Inside the outer end of a UAV's tubular arm, two crimped splices divide the supply between two motors. Loose, they would hammer on the tube at up to 65 Hz.

- Tube bore: 32 mm, open at the end while the holder goes in. The pod's socket is then glued over that end, and leaves a 30 mm hole.
- Splices: two, insulated, 6.5 mm in diameter and 26 mm long, with leads already crimped on at both ends.
- Two twisted signal pairs, each 1.8 mm thick, pass the same place.
- The leads carry large plugs, so nothing can be threaded on from an end.
- Hold everything apart and off the wall, without tools, and let it be pulled out for repair.
- Four per aircraft, 600 a year.

Since nothing can be threaded through, the holder must open sideways. I laser cut a foam disc with a slit that runs from the farthest hole through the others and out at the rim. Splices and pairs are laid in one after another.

The disc is 33 mm across for a 32 mm bore, so the tube squeezes it by 1 mm and it grips. That is too little to shut a 2.5 mm slit: across the middle, 33 - 2.5 = 30.5 mm of foam would stand in 32 mm, and about 1.5 mm would stay open. In soft foam a 1.8 mm pair can work out through such a gap to the wall. So the slit is a single laser cut with no strip taken out. The beam burns away only about 0.2 mm, and the 33 - 0.2 = 32.8 mm of foam that is left is still 0.8 mm over the bore, which shuts the slit.

The splice holes are 6.1 mm, 0.4 mm under the splices, and 2.4 mm of foam stands between them. A 3.6 mm hole takes the two pairs side by side. The disc is 12 mm thick, a little under half a splice's length, which steadies the splices against tilting. Foam needs no fastener, and gives the further 2 mm that it takes to pull the disc out through the socket's 30 mm hole.

The part in CadQuery (millimetres):

```python
"""Splice holder. The splices and the two signal pairs are laid in through its slit."""

import cadquery as cq

ARM_WIRES = [(4.2, "red", 4), (4.2, "black", -0.3), (1.8, "grey", -3.3), (1.8, "grey", -5.1)]  # diameter, colour, height at the arm's fold; only the last diameter, a signal pair's, is used here
WIRE_SLIT = 0.2  # a single laser cut, so that the tube shuts it
SPLICE = (6.5, 26)
SPLICE_Z = (8.5, 0)
HOLDER_D = 33
HOLDER_T = 12
PAIRS_Z = -7.5

slit = (
    cq.Workplane("XY")
    .center(0, SPLICE_Z[0] - HOLDER_D / 2)
    .rect(WIRE_SLIT, HOLDER_D)
    .extrude(HOLDER_T)
)

result = (
    cq.Workplane("XY")
    .circle(HOLDER_D / 2)
    .pushPoints([(0, z) for z in SPLICE_Z])
    .circle(SPLICE[0] / 2 - 0.2)
    .pushPoints([(0, PAIRS_Z)])
    .circle(ARM_WIRES[-1][0])
    .extrude(HOLDER_T)
    .cut(slit)
)
```
